This piece carries a slitting blade on one side, covers its edge and hangs from a dovetail. Datum: blade axis and blade plane.

- Blade: 150 x 3 mm, lifted out towards the open side. Cover over half its edge.
- Axle: 49.84 mm flange, seat 15.25 from the blade plane, M4 threads in its centre and four on a 20.5 radius.
- Carrier plate: underside 96 above the axis. Its 60° tongue is 18.7 wide at the plate and 8 deep; a stop 1.5 deeper begins 25 behind the axis. The guard goes on from the front, either way round.
- Latch: a 3.6 x 30 mm pin, 17 from the blade plane, rising 2.5 into the plate; a 9 mm spring under it; a 2 mm cross bar that moves 3.5.
- Hub-locking pin: 35 from the axis, 8.4 mm button, 5 mm shank, spring between, 3 mm travel.

Loads: 505 N up at the blade; 3.4 kN spreading the dovetail socket, from either side. At most 50 mm wide. Yearly: 400.

The open side means one wall carries everything. I mill the guard from 6061-T6 plate, 44.5 mm thick, and hard-anodise it.

The closed wall is 10 mm thick, with a 3 mm recess that centres the axle's flange. The blade bends it with 505 x 17.25 = 8.7 Nm; over the neck's width alone, 60.4 mm, that is 8.7 MPa.

The rim is 3.15 mm thick and clears the blade by 2 mm. It ends 41 mm below the axis, which covers about 246° of the edge. On the open side a 5 mm lip remains only at the top, so the blade swings out below it.

The dovetail socket is 8.3 mm deep, with room for the stop at both ends, so the guard fits either way round. The latch pin's hole is 36.5 mm deep, just under ten diameters.

The window for the latch bar leaves 1.6 mm beside the socket. That is the weak place under the 3.4 kN and needs a load test.

CAD program (CadQuery, mm):

```python
"""Guard."""

from math import cos, radians, sin, tan
import cadquery as cq

FLANK = tan(radians(30))  # of the 60 degree dovetail
POINT = tan(radians(31))  # of a 118 degree drill


def ring_of(radius, count, start):
    return [(radius * cos(radians(start + k * 360 / count)), radius * sin(radians(start + k * 360 / count))) for k in range(count)]


WIDTH = 44.5
HALF = WIDTH / 2
NECK_H = 96
THROAT = 9.5
FLARE_X, FLARE = 23, 0.7  # the carrier plate clamps the socket with plungers in its tongue's side; the flared ends push them back when loosened
NECK_HALF, TOP_HALF, SHOULDER_H, SOCKET_DEPTH = 30.2, 25, 3.7, 8.3
LATCH_Y, LATCH_Z, LATCH_TRAVEL, LATCH_PROUD, LATCH_PIN_D = 17, 89.5, 3.5, 2.5, 3.6  # the pin stands about 1.5 diameters from the side
GUARD_R, GUARD_IN, GUARD_CUT, NECK_R, WALL_T = 80.15, 77, -41, 13, 10
LIP_T, LIP_Z, LIP_R, LIP_FILLET = 5, 61, 66.8, 12
STOP_ROOM_W, STOP_ROOM_Z, END_SLOT = 29, 87.3, 3.2
WINDOW_L, WINDOW_H, LATCH_SLOT, LATCH_SLOT_DEPTH = 44, 7, 2.2, 10
LATCH_BAR_D = 2
LATCH_PIN_L = 30
LATCH_SPRING = dict(wire=0.3, outer=3.4, active_coils=9, free_length=13, fitted_length=9)
LATCH_PIN_Z = NECK_H + LATCH_PROUD - LATCH_PIN_L
SCREW_R = 35
BUTTON_T = 2.8
FLANGE_D = 50
FLANGE_SUNK = 3
FLANGE_SCREW_R = 20.5
AXLE_SCREWS = [(0, 0), *ring_of(FLANGE_SCREW_R, 4, 45)]
PIN_SPRING = dict(wire=0.45, outer=7.8, active_coils=2, free_length=9.5, fitted_length=6)
PIN_FLOOR = BUTTON_T + PIN_SPRING["fitted_length"]
DISH_D, DISH_DEPTH = 15, 0.2


def guard_body():
    return (
        cq.Workplane("XZ")
        .circle(GUARD_R)
        .extrude(HALF, both=True)
        .union(cq.Workplane("XY").box(2 * NECK_HALF, WIDTH, NECK_H, centered=(True, True, False)))
        .edges("|Y")
        .edges(cq.selectors.BoxSelector((-NECK_HALF - 1, -1, 1), (NECK_HALF + 1, 1, GUARD_R)))
        .fillet(NECK_R)
        .cut(
            cq.Workplane("XY", origin=(0, 0, GUARD_CUT - GUARD_R))
            .box(2 * GUARD_R, WIDTH, GUARD_R, centered=(True, True, False))
        )
    )


def guard_mouth():
    return (
        cq.Workplane("XZ")
        .circle(GUARD_IN)
        .extrude(HALF)
        .cut(
            cq.Workplane("XY", origin=(0, 0, LIP_Z))
            .box(2 * GUARD_R, 2 * WIDTH, GUARD_R, centered=(True, True, False))
        )
        .edges("|Y and >Z")
        .fillet(LIP_FILLET)
    )


def socket_stations():
    """Half the width of the dovetail socket's floor, along it."""
    half = THROAT + SOCKET_DEPTH * FLANK
    return [(-NECK_HALF, half + FLARE), (-FLARE_X, half), (FLARE_X, half), (NECK_HALF, half + FLARE)]


def socket():
    floor = NECK_H - SOCKET_DEPTH
    sections = []
    for x, half in socket_stations():
        top = half - SOCKET_DEPTH * FLANK
        corners = [(-half, floor), (half, floor), (top, NECK_H), (-top, NECK_H)]
        sections.append(cq.Wire.makePolygon([cq.Vector(x, y, z) for y, z in corners], close=True))
    return cq.Workplane(obj=cq.Solid.makeLoft(sections, True))


guard = (
    guard_body()
    .cut(guard_mouth())
    .cut(cq.Workplane("XZ").circle(LIP_R).extrude(HALF))
    .cut(cq.Workplane("XZ", origin=(0, LIP_T - HALF, 0)).circle(GUARD_IN).extrude(-(WIDTH - LIP_T - WALL_T)))
    .cut(socket())
)

for side in (-1, 1):
    shoulder = cq.Workplane("XY", origin=(side * (TOP_HALF + NECK_HALF) / 2, 0, NECK_H - SHOULDER_H)).box(
        NECK_HALF - TOP_HALF, WIDTH, SHOULDER_H, centered=(True, True, False)
    )
    stop_room = (
        cq.Workplane("YZ", origin=(side * NECK_HALF, 0, STOP_ROOM_Z))
        .slot2D(STOP_ROOM_W, END_SLOT)
        .extrude(-side * (NECK_HALF - TOP_HALF))
    )
    latch_slot = (
        cq.Workplane("YZ", origin=(side * NECK_HALF, LATCH_Y, LATCH_Z - LATCH_TRAVEL / 2))
        .slot2D(LATCH_TRAVEL + LATCH_BAR_D, LATCH_SLOT, 90)
        .extrude(-side * LATCH_SLOT_DEPTH)
    )
    guard = guard.cut(shoulder).cut(stop_room).cut(latch_slot)

window = (
    cq.Workplane("XZ", origin=(0, HALF, LATCH_Z - LATCH_TRAVEL / 2))
    .slot2D(WINDOW_L, WINDOW_H)
    .extrude(HALF - LATCH_Y + LATCH_SLOT / 2)
)
flange = cq.Workplane("XZ", origin=(0, HALF - WALL_T, 0)).circle(FLANGE_D / 2).extrude(-FLANGE_SUNK)
dish = (
    cq.Workplane("XY", origin=(SCREW_R, HALF, 0))
    .polyline([(0, 0), (DISH_D / 2, 0), (DISH_D / 2, -DISH_DEPTH), (0, -DISH_DEPTH - DISH_D / 2 * POINT)])
    .close()
    .revolve(360, (0, 0, 0), (0, 1, 0))
)
guard = guard.cut(window).cut(flange).cut(dish)

# in the closed side
guard = (
    guard.copyWorkplane(cq.Workplane("ZX", origin=(0, HALF, 0)))
    .pushPoints(AXLE_SCREWS)
    .cboreHole(4.5, 7.6, 4.2)
)
guard = (
    guard.copyWorkplane(cq.Workplane("ZX", origin=(0, HALF, 0)))
    .pushPoints([(0, SCREW_R)])
    .cboreHole(5.1, 8.5, PIN_FLOOR)
)
guard = (
    guard.copyWorkplane(cq.Workplane("XY", origin=(0, 0, NECK_H)))
    .pushPoints([(0, LATCH_Y)])
    .hole(LATCH_PIN_D + 0.1, NECK_H - LATCH_PIN_Z + LATCH_SPRING["fitted_length"])
)

result = guard
```
